- Turns the lever of a micro servo, and its position sensor, through 180 degrees.
- Datum: z = 0, the end of the gear below, on which it rests.
- Driver at 5.8 mm: 7 teeth, module 0.39, 25 degrees, shift +0.44, tips 3.76 mm, z = -0.3 to 3.9. Reduction 3.14:1.
- Sensor shaft from below: brass, 1.5 mm, top z = 3.7; flat 0.45 mm off axis, 2.6 long, facing midway between the stops, away from the driver, when the sensor is centred. No lost motion allowed.
- Upper bearing: 4.96 mm bore, z = 4.45 to 6.05.
- Fixed stops: radius 3.05 to 5.37, z = 4.2 to 5.1, beginning 119 degrees either side of mid-travel. They must act at ±100 degrees.
- Levers: 20 serrations on 4.8 mm, above z = 6.6; 2 x 5 mm self-tapping screw, its head seated in the lever at z = 10.2.
- Room radius 4.87 mm, ceiling z = 5.1; the upper bearing's collar, 6.1 mm outside, hangs from it to z = 4.45.
- 0.176 N m at stall, with up to 37 N sideways on the lever.
- 0 to 55 degrees C; 1,000,000 yearly.

Wheel, stop lug, journal and spline are one acetal moulding, so no joint between them can slip. The 22-tooth wheel is 3.9 mm thick and 9.4 mm over the tips.

The neck is 4.9 mm, with 0.06 mm of play in its bearing. At the spline's root, 4.3 mm round a 1.6 mm pilot hole, stall torque gives about 12 MPa in shear. A 5.7 mm shoulder limits the lift to 0.15 mm.

The sensor must follow exactly. Its socket is 1.48 mm, 0.02 tight on the shaft, and 0.03 tight on the flat, with a ramp to start the press.

The lug spans 38 degrees, so its edges meet the stops after 100 degrees. It stands on top of the wheel, where the mould opens without a slide.

A ring-shaped recess, 2.3 mm deep in the underside, thins the heavy middle so that it sinks less. The gates lie in two small wells in the spline's end, clear of the lever.

The part in build123d (millimetres):

```python
"""Output gear. Last wheel, with stop lug, neck and spline above, and below the socket that turns the potentiometer."""

from collections import namedtuple
from math import acos, cos, degrees, pi, radians, sin, tan
from build123d import *

DECK_Z = 16.0
TOWER_Z = 26.6
TOWER_ROOF = 1.0
TOWER_CEILING_Z = TOWER_Z - TOWER_ROOF
Stage = namedtuple("Stage", "pinion wheel module angle centres shift pinion_tip_d wheel_tip_d backlash")
MOTOR_CENTRES, GEAR_CENTRES, TIP_CLEARANCE = 5.65, 5.8, 0.07
STAGES = [  # tooth counts and forms
    Stage(9, 47, 0.2, 20, MOTOR_CENTRES, 0.76, 2.44, 9.7, 0.04),
    Stage(9, 37, 0.25, 20, GEAR_CENTRES, 0.44, 2.97, 9.64, 0.04),
    Stage(7, 25, 0.355, 20, GEAR_CENTRES, 0.7, 3.56, 9.46, 0.02),
    Stage(7, 22, 0.39, 25, GEAR_CENTRES, 0.44, 3.76, 9.4, 0.015),
]
PAD_H = 0.1
WHEEL_GAP = 0.3
WHEEL_W = [0.7, 0.9, 1.9, 3.9]  # shared out by load
WHEEL_Z = [DECK_Z + PAD_H + sum(WHEEL_W[:k]) + k * WHEEL_GAP for k in range(4)]
OUTPUT_RECESS = 2.3  # coring
LEAD_IN = 0.1
NECK_D = 4.9
NECK_Z = 27.1
NECK_LEAD = 0.3
SHOULDER_D, SHOULDER_H, OUTPUT_HUB_D = 5.7, 0.4, 3.0
SPLINE_TEETH, SPLINE_D, SPLINE_ROOT_D, TIP_Z = 20, 4.8, 4.3, 29.7
PILOT_D = 1.6
PILOT_DEPTH = 4.6
SPLINE_WELL_D, SPLINE_WELL_R, SPLINE_WELL_DEPTH = 0.8, 1.5, 0.5  # for the gates in the spline's end
SHAFT_GRIP, FLAT_GRIP, SOCKET_RAMP = 0.02, 0.03, 0.4  # pressed onto the potentiometer's shaft and its flat
LUG_R0 = 3.2
LUG_R1 = 4.68
LUG_ARC = 38
GEARS_TOP_Z = WHEEL_Z[3] + WHEEL_W[3]
LUG_H = TOWER_CEILING_Z - WHEEL_GAP - GEARS_TOP_Z
HORN_ANGLE = -52.5
HORN_SCREW_D = 2.0
POT_SHAFT_D, POT_SHAFT_TOP_Z, POT_FLAT, POT_FLAT_L = 1.5, 24.2, 0.45, 2.6
UP = (Align.CENTER, Align.CENTER, Align.MIN)
DOWN = (Align.CENTER, Align.CENTER, Align.MAX)


def level(z):
    return Plane.XY.offset(z)


def polar(radius, angle):
    return radius * cos(radians(angle)), radius * sin(radians(angle))


def involute(angle):
    return tan(angle) - angle


def involute_teeth(stage, count, shift, thinning, tip_d, mate_tip_d, first_tooth):
    """The outline of a spur gear with fully rounded roots; the middle of one tooth is at the angle first_tooth."""
    alpha, pitch_r, pitch = radians(stage.angle), stage.module * count / 2, 360 / count
    base_r, tip_r, root_r = pitch_r * cos(alpha), tip_d / 2, stage.centres - mate_tip_d / 2 - TIP_CLEARANCE
    thickness = stage.module * (pi / 2 + 2 * shift * tan(alpha)) - thinning

    def roll(r):
        return acos(min(base_r / r, 1))

    def half_angle(r):
        return degrees(thickness / (2 * pitch_r) + involute(alpha) - involute(roll(r)))

    def fillet_bottom(r):
        """How deep the arc reaches that touches both flanks of a gap at the radius r."""
        gap = radians(pitch / 2 - half_angle(r))
        return r * (cos(roll(r)) - sin(gap)) / cos(gap + roll(r))

    foot_r = min((root_r + (tip_r - root_r) * k / 500 for k in range(250)), key=lambda r: abs(fillet_bottom(r) - root_r))
    start_r = max(foot_r, base_r)
    radii = [start_r + (tip_r - start_r) * (k / 4) ** 1.5 for k in range(5)]
    foot, tip = half_angle(foot_r), half_angle(tip_r)
    with BuildSketch(mode=Mode.PRIVATE) as outline:
        with BuildLine():
            for middle in (first_tooth + k * pitch for k in range(count)):
                for side in (-1, 1):
                    Spline([polar(r, middle + side * half_angle(r)) for r in radii])
                    if foot_r < base_r:
                        Line(polar(foot_r, middle + side * foot), polar(base_r, middle + side * foot))
                ThreePointArc(polar(tip_r, middle - tip), polar(tip_r, middle), polar(tip_r, middle + tip))
                ThreePointArc(polar(foot_r, middle + foot), polar(root_r, middle + pitch / 2), polar(foot_r, middle + pitch - foot))
        make_face()
    return outline.sketch


def wheel_teeth(number, toward):
    """A stage's wheel, with a gap toward its pinion; its shift makes up what the centres ask."""
    stage = STAGES[number]
    alpha, teeth = radians(stage.angle), stage.pinion + stage.wheel
    running_angle = acos(stage.module * teeth * cos(alpha) / (2 * stage.centres))
    shift = (involute(running_angle) - involute(alpha)) * teeth / (2 * tan(alpha)) - stage.shift
    return involute_teeth(stage, stage.wheel, shift, stage.backlash, stage.wheel_tip_d, stage.pinion_tip_d, toward + 180 / stage.wheel)


def serrations(more, first_tooth):
    pitch, tip_r, root_r = 360 / SPLINE_TEETH, (SPLINE_D + more) / 2, (SPLINE_ROOT_D + more) / 2
    tooth = [(root_r, -0.4), (tip_r, -0.12), (tip_r, 0.12), (root_r, 0.4)]
    with BuildSketch(mode=Mode.PRIVATE) as outline:
        Polygon(*[polar(r, first_tooth + (k + part) * pitch) for k in range(SPLINE_TEETH) for r, part in tooth], align=None)
    return outline.sketch


def sector(inner_r, outer_r, middle, arc):
    with BuildSketch(mode=Mode.PRIVATE) as outline:
        with BuildLine():
            inner = CenterArc((0, 0), inner_r, middle - arc / 2, arc)
            outer = CenterArc((0, 0), outer_r, middle - arc / 2, arc)
            Line(inner @ 0, outer @ 0)
            Line(inner @ 1, outer @ 1)
        make_face()
    return outline.sketch


base, top = WHEEL_Z[3], WHEEL_W[3]
with BuildPart() as gear:
    extrude(wheel_teeth(3, 180), top)
    with BuildSketch():
        Circle(SHOULDER_D / 2)
        Circle(OUTPUT_HUB_D / 2, mode=Mode.SUBTRACT)
    extrude(amount=OUTPUT_RECESS, mode=Mode.SUBTRACT)
    with Locations((0, 0, top)):
        Cylinder(SHOULDER_D / 2, SHOULDER_H, align=UP)
        Cylinder(NECK_D / 2, NECK_Z - NECK_LEAD - GEARS_TOP_Z, align=UP)
    with Locations((0, 0, NECK_Z - base)):
        Cone(NECK_D / 2, SPLINE_D / 2 + 0.01, NECK_LEAD, align=DOWN)
    with BuildSketch(level(top)):
        add(sector(LUG_R0, LUG_R1, 0, LUG_ARC))
    extrude(amount=LUG_H)
    with BuildSketch(level(NECK_Z - base)):
        add(serrations(0, HORN_ANGLE))
    extrude(amount=TIP_Z - NECK_Z)
    with BuildSketch(Plane.XZ):
        Polygon((SPLINE_D / 2 - 0.35, TIP_Z - base), (SPLINE_D / 2 + 0.1, TIP_Z - base - 0.45), (SPLINE_D / 2 + 0.1, TIP_Z - base), align=None)
    revolve(axis=Axis.Z, mode=Mode.SUBTRACT)
    with Locations((0, 0, TIP_Z - base)):
        CounterSinkHole(PILOT_D / 2, HORN_SCREW_D / 2, PILOT_DEPTH, 60)
        with PolarLocations(SPLINE_WELL_R, 2):
            Hole(SPLINE_WELL_D / 2, SPLINE_WELL_DEPTH)

    # The socket is tight on the shaft and, above the ramp, on the upper 1.9 mm of its flat, so that the feedback has no lost motion at any end play
    socket_r, flat_x, shaft_top = (POT_SHAFT_D - SHAFT_GRIP) / 2, POT_FLAT - FLAT_GRIP, POT_SHAFT_TOP_Z - base
    floor, foot = shaft_top + WHEEL_GAP, shaft_top - POT_FLAT_L + WHEEL_GAP
    with Locations(Plane.XY.rotated((180, 0, 0))):
        CounterSinkHole(socket_r, socket_r + LEAD_IN, floor, 40)
    with BuildSketch(Plane.XZ):
        Polygon((flat_x, foot + SOCKET_RAMP), (flat_x, floor), (POT_SHAFT_D / 2, floor), (POT_SHAFT_D / 2, foot), align=None)
    extrude(amount=POT_SHAFT_D / 2, both=True)

result = gear.part
```
